- Keeps a switchgear door shut while the breaker behind it is on or tripped. 3,000 a year, indoors.
- Datum: the handle's axis on the door's outer face; depth is measured inward, angles anticlockwise from the right.
- The door is 1.5 mm sheet steel. This part is fixed to its inside and must not show from outside.
- A flange on the switch shaft lies at depth 28 to 31 mm, between radii 25 and 33 mm. Its leading end stands at 349° when on, 330° when tripped and 309° when off. The rest of it trails clockwise from there.
- Catch behind the flange at on and tripped, with about 2 mm clearance; pass it freely at off.
- Pull: 165 N, possibly at the very tip.

The flange's end moves only 21° between tripped and off, so the hook has to be narrow and well placed. Centred on 328°, its tongue is 10 mm wide. Tripped, the flange covers about 6 mm of that; off, it is 4 mm clear.

The hook is a Z of 3 mm DC01, laser cut and bent twice, welded by its foot and painted with the door. The riser stands at radius 36.5 mm, 3.5 mm outside the flange. The tongue starts at depth 33 mm and reaches in to 26.5 mm, 6.5 mm behind the flange.

With the pull at the tip, 165 N acts 11.5 mm from the riser's middle. On a 10 x 3 mm section that is 127 MPa, plus 5 MPa of tension: just under the 140 MPa that this sheet can be counted on for. Toward the foot the riser widens to 14 mm. The foot is as wide, but there the lever goes on growing up to the weld. At the end of the bend, radius 42.5 mm, it is 16 mm and gives 126 MPa; a spot weld in the middle of the flat, at 52 mm, would make it 25.5 mm and 200 MPa, too much for this sheet. So the hook must be made of S355 instead: its 355 MPa is 1.8 times that, with the same shape and a spot weld. Seams along both sides of the foot, starting right at the bend, would spare the DC01, but on 1.5 mm sheet their heat leaves marks that show from outside.

The model, in CadQuery:

```python
"""Interlock hook. The origin is on the handle's axis at the door's outer face, with z pointing out of the door. Drawn at 0 degrees; it is welded on at 328."""

import cadquery as cq

T = 1.5
HOOK_T = 3
HOOK_Z = -33
R_IN = HOOK_T
R_OUT = R_IN + HOOK_T


def both(points):
    """A right half and its mirror image."""
    return [*points, *[(-u, v) for u, v in reversed(points)]]


hook = (
    cq.Workplane("XZ")
    .moveTo(62, -T)
    .lineTo(38 - HOOK_T / 2 + R_OUT, -T)
    .tangentArcPoint((-R_OUT, -R_OUT))
    .lineTo(38 - HOOK_T / 2, HOOK_Z + R_IN)
    .tangentArcPoint((-R_IN, -R_IN))
    .lineTo(26.5, HOOK_Z)
    .lineTo(26.5, HOOK_Z - HOOK_T)
    .lineTo(38 + HOOK_T / 2 - R_OUT, HOOK_Z - HOOK_T)
    .tangentArcPoint((R_OUT, R_OUT))
    .lineTo(38 + HOOK_T / 2, -T - HOOK_T - R_IN)
    .tangentArcPoint((R_IN, R_IN))
    .lineTo(62, -T - HOOK_T)
    .close()
    .extrude(7, both=True)
)

plan = (
    cq.Workplane("YZ")
    .polyline(both([(7, 0), (7, -15), (5, -27), (5, -42)]))
    .close()
    .extrude(70)
)

result = hook.intersect(plan)
```
